Two air channels, 5.8 and 6.2 mm across, open in the flat 35 mm front face of a spray gun's body, 12 mm below the nozzle's axis and, seen from the front, 3.4 mm to the right and 3.7 mm to the left of it. This part fills the 5 mm space between that face and a clamped plate, and must lead the first channel to the plate's six 2.2 mm holes on an 8.3 mm radius and the second to its eight 2.5 mm holes on a 13.7 mm radius, however the plate is turned, without mixing the airs. The nozzle's 12 mm shank passes through the middle, a 3.2 mm hole 3 mm deep lies in the body's face 12 mm above the axis, the air may reach 7 bar, the gun is soaked in thinner, and 50,000 are needed a year.

The plate can sit at any angle, so each air needs a ring to spread in. Two grooves, 2.5 mm deep, face the plate: one from 14.6 to 19.4 mm diameter, one from 23.6 to 31 mm. The 2.1 mm land between them seals when clamped.

The centre-air channel opens under the outer ring, so a 4.4 mm wide slot leads it inward under a 1.5 mm roof. The outer groove is interrupted there, which can cover one of the eight holes at most. The other inlet is a 3.4 mm hole set 1.1 mm further out than its channel, so that it lies wholly within the outer groove.

A 3 mm peg, 2.5 mm long, enters the body's hole and keeps the inlets over their channels. The part is moulded in acetal, which stands thinner and gives the grooves, slot and peg in one shot. Inlets and peg are drafted.

CAD program (FreeCAD, mm):

```python
"""Diffuser. Leads one air channel to the plate's inner holes and the other to its outer ones.

Origin: the nozzle's axis at the body's face. z points to the plate and y down;
CHANNEL_Z and PEG_Z are heights above the axis, so the channels lie at +y and the peg at -y.
"""

import math
import FreeCAD as App
import Part
from FreeCAD import Vector

M12 = 12
EDGE = 0.4  # usual chamfer
CHANNEL_Z, CENTRE_Y, HORN_Y, PEG_Z, PEG_D, PEG_H = -12, -3.4, 3.7, 12, 3, 2.5
DIFFUSER_D, DIFFUSER_H, DIFFUSER_GROOVE, INNER_GROOVE, OUTER_GROOVE = 35, 5, 2.5, (14.6, 19.4), (23.6, 31)  # grooves
CENTRE_INLET, HORN_INLET = 4.4, 3.4

CENTRE_AIR = Vector(CENTRE_Y, -CHANNEL_Z, 0)
HORN_AIR = Vector(HORN_Y, -CHANNEL_Z, 0)
PEG = Vector(0, -PEG_Z, 0)
Z = Vector(0, 0, 1)


def groove(diameters):
    floor = Vector(0, 0, DIFFUSER_H - DIFFUSER_GROOVE)
    inner, outer = (Part.makeCylinder(d / 2, DIFFUSER_GROOVE, floor) for d in diameters)
    return outer.cut(inner)


def diffuser_inlets():
    height = DIFFUSER_H - 1.5
    draft = height * math.tan(math.radians(1))

    # radial slot, drawn along x and then turned to the centre air
    r1 = CENTRE_INLET / 2
    r2 = r1 - draft
    start = Vector(0.8 * CENTRE_AIR.Length, 0, 0)
    end = Vector(CENTRE_AIR.Length, 0, 0)
    start_round = Part.makeCone(r1, r2, height, start, Z, 180).rotated(start, Z, 90)
    end_round = Part.makeCone(r1, r2, height, end, Z, 180).rotated(end, Z, -90)
    section = Part.makePolygon([
        start + Vector(0, -r1, 0),
        start + Vector(0, r1, 0),
        start + Vector(0, r2, height),
        start + Vector(0, -r2, height),
        start + Vector(0, -r1, 0),
    ])
    middle = Part.Face(section).extrude(end - start)
    slot = middle.multiFuse([start_round, end_round]).removeSplitter()
    slot = slot.rotated(Vector(0, 0, 0), Z, math.degrees(math.atan2(CENTRE_AIR.y, CENTRE_AIR.x)))

    horn = Part.makeCone(HORN_INLET / 2, HORN_INLET / 2 - draft, height, HORN_AIR * 1.09)
    return Part.makeCompound([slot, horn])


inner_groove = groove(INNER_GROOVE)
# the bridge over the centre air
bridge = Part.makeCylinder(
    CENTRE_INLET / 2 + 2.1, DIFFUSER_GROOVE, CENTRE_AIR + Vector(0, 0, DIFFUSER_H - DIFFUSER_GROOVE)
)
outer_groove = groove(OUTER_GROOVE).cut(bridge)
peg = Part.makeCone(PEG_D / 2, PEG_D / 2 - PEG_H * math.tan(math.radians(2)), PEG_H, PEG, Vector(0, 0, -1))

diffuser = Part.makeCylinder(DIFFUSER_D / 2, DIFFUSER_H)
diffuser = diffuser.makeChamfer(EDGE, [e for e in diffuser.Edges if isinstance(e.Curve, Part.Circle)])
diffuser = diffuser.cut(Part.makeCylinder((M12 + 0.2) / 2, DIFFUSER_H))
diffuser = diffuser.cut(inner_groove)
diffuser = diffuser.cut(outer_groove)
diffuser = diffuser.cut(diffuser_inlets())
diffuser = diffuser.fuse(peg).removeSplitter()

result = diffuser
Part.show(result)
```
